- Carries the rear part of the flat steel platen over which a grinder's belt runs.
- The belt is changed sideways, away from the housing wall, so the platen may be held from that wall only.
- Datum: the wall's inner face. The platen is 104 mm wide and begins 23 mm from the wall.
- One M12 bolt is available. It comes from inside through the 5 mm wall and also holds the belt tensioner's post outside. Its axis lies 88.6 mm below the platen's underside, measured square to it.
- A second fixing holds the platen 248 mm further forward.
- Load: allow 200 N pressed down at the platen's far edge, 127 mm from the wall, with this part taking all of it.
- Sparks and steel dust, indoors. Yearly need: 400.

An angle does this job: one leg flat on the wall, the other flat under the platen. I laser cut it from 6 mm S235 and bend it once, with an 8 mm inner radius. It welds to the platen and is coated with it.

The upper leg is 105 mm long, so 82 mm of it lie under the platen and reach past the belt's middle. The wall leg is 114 mm long, with a 13.5 mm hole for the M12 bolt.

The load bends the wall leg with 200 N x 124 mm = 24.8 N m. Across the hole, 80 - 13.5 = 66.5 mm of width remain, and the stress there is 24,800 / (66.5 x 6² / 6) = 62 MPa. That is safe for S235, so no rib is needed.

Below the hole the leg runs on for 25 mm. This toe bears on the wall and keeps the pull on the bolt to 24.8 / 0.025 = 1 kN. The leg also backs up the 5 mm wall where the tensioner's post is bolted on.

The model, in CadQuery:

```python
"""Platen bracket. x = 0 is the belt's middle, 75 mm from the wall's inner face; z = 0 is the platen's underside; the bolt's axis lies at y = 0."""

from math import acos, atan2, degrees, hypot
import cadquery as cq

CLEAR = {4: 4.5, 5: 5.5, 6: 6.6, 8: 9, 10: 11, 12: 13.5}
HALF, WALL = 80, 5
INSIDE = HALF - WALL
MOTOR_Z = 162
MOTOR_H = 100
SEAT_Y = 234
SEAT_T = 10
MOTOR_Y = SEAT_Y + SEAT_T + MOTOR_H
PULLEY_D = 205
POST_Y = 13
POST_Z = 148
PLATEN_T = 6
GRAPHITE_T = 1
PLATEN_START = (-237, 228)  # y and z in the housing where the platen's flat begins, on top of its graphite layer
BRACKET_TOE, BRACKET_TIP, BRACKET_W = 25, 30, 80  # the platen's bracket


def belt_normal(a, b):
    """The angle at which a belt that runs anticlockwise leaves the circle a (y, z, radius) and meets the circle b."""
    dy, dz = b[0] - a[0], b[1] - a[1]
    return degrees(atan2(dz, dy) - acos((a[2] - b[2]) / hypot(dy, dz))) % 360


PULLEY_CIRCLE = (MOTOR_Y, MOTOR_Z, PULLEY_D / 2)
PLATEN = (
    cq.Location((0, *PLATEN_START))
    * cq.Location((0, 0, 0), (1, 0, 0), belt_normal(PULLEY_CIRCLE, (*PLATEN_START, 0)) - 90)
    * cq.Location((0, 0, -PLATEN_T - GRAPHITE_T))
)


def seen_from(frame, y, z):
    """(along, above) of a place in the housing, measured in a sloping frame."""
    return (frame.inverse * cq.Location((0, y, z))).toTuple()[0][1:]


BRACKET_DROP = seen_from(PLATEN, POST_Y, POST_Z)[1]

bend = PLATEN_T + 2  # inner radius
outer = bend + PLATEN_T
toe = BRACKET_DROP - BRACKET_TOE

bracket = (
    cq.Workplane("XZ")
    .moveTo(-INSIDE, toe)
    .lineTo(-INSIDE, -outer)
    .tangentArcPoint((-INSIDE + outer, 0), relative=False)
    .lineTo(BRACKET_TIP, 0)
    .lineTo(BRACKET_TIP, -PLATEN_T)
    .lineTo(-INSIDE + outer, -PLATEN_T)
    .tangentArcPoint((-INSIDE + PLATEN_T, -outer), relative=False)
    .lineTo(-INSIDE + PLATEN_T, toe)
    .close()
    .extrude(BRACKET_W / 2, both=True)
)

bolt_hole = (
    cq.Workplane("YZ", origin=(-INSIDE, 0, BRACKET_DROP))
    .circle(CLEAR[12] / 2)
    .extrude(PLATEN_T)
)

result = bracket.cut(bolt_hole)
```
